In a servo motor, the encoder follows the shaft through a floating plastic slider that takes up small errors of line; one hub on each side engages it. Both seats are ground to 9.02 mm and are 6 mm long. The slider has two opposite pairs of sprung jaws on each face, from 8 to 15 mm off the axis and 6 mm high, whose beads stand 5.9 mm apart and should be pressed open by 0.1 mm. Ribs between the pairs leave a clear circle of 22.4 mm, and the slider's web floats 0.5 mm off the hub. Torque is only the drag of two small bearings and what it takes to speed up the encoder's glass disc and spindle, at up to 3000 rpm, but there must be no play. With two in each motor, 20,000 are made a year.

Play would show directly as position error, so the hub is pressed on its seat, with no screw or key, and its arms fill the sprung jaws.

The shape is the same all the way through: a 15 mm boss with two arms, 6 mm wide and 29 mm from tip to tip. That suits pressing from powder and sintering, which leaves only the bore to be reamed. At 9.00 mm it grips the seat by 0.02 mm.

The 6 mm arms open the jaws' 5.9 mm by the 0.1 mm asked. They reach 14.5 mm out and so engage 6.5 mm of each jaw. The boss leaves a 3 mm wall round the bore and 3.7 mm to the ribs. The slider shifts along the arms, and there the jaws' inner ends clear the boss's rounded roots by 0.9 mm, room for small errors of line.

Thickness is 6 mm, the full seat, and with the 0.5 mm float the arms still fill 5.5 mm of the jaws' 6 mm height. Arm ends are rounded to 1 mm, and the roots at the boss to 0.4 mm.

The part in build123d (millimetres):

```python
"""Coupling hub."""

from build123d import *

HUB_BORE = 9
HUB_BOSS = 15
HUB_SPAN = 29
HUB_ARM = 6
HUB_T = 6
ON_BASE = (Align.CENTER, Align.CENTER, Align.MIN)


def drilled(places, diameter, z0, z1):
    """Plain round holes along z."""
    with BuildPart() as holes:
        with Locations(*[(x, y, min(z0, z1)) for x, y in places]):
            Cylinder(diameter / 2, abs(z1 - z0), align=ON_BASE)
    return holes.part


def cross_bar():
    """A coupling hub's outline: a boss with two arms along x."""
    with BuildSketch() as bar:
        Circle(HUB_BOSS / 2)
        RectangleRounded(HUB_SPAN, HUB_ARM, 1)
    return bar.sketch


with BuildPart() as hub:
    extrude(cross_bar(), HUB_T)
    fillet([e for e in hub.edges().filter_by(Axis.Z) if abs(abs(e.center().Y) - HUB_ARM / 2) < 0.01 and abs(e.center().X) < HUB_BOSS / 2], 0.4)
    add(drilled([(0, 0)], HUB_BORE, 0, HUB_T), mode=Mode.SUBTRACT)

result = hub.part
```
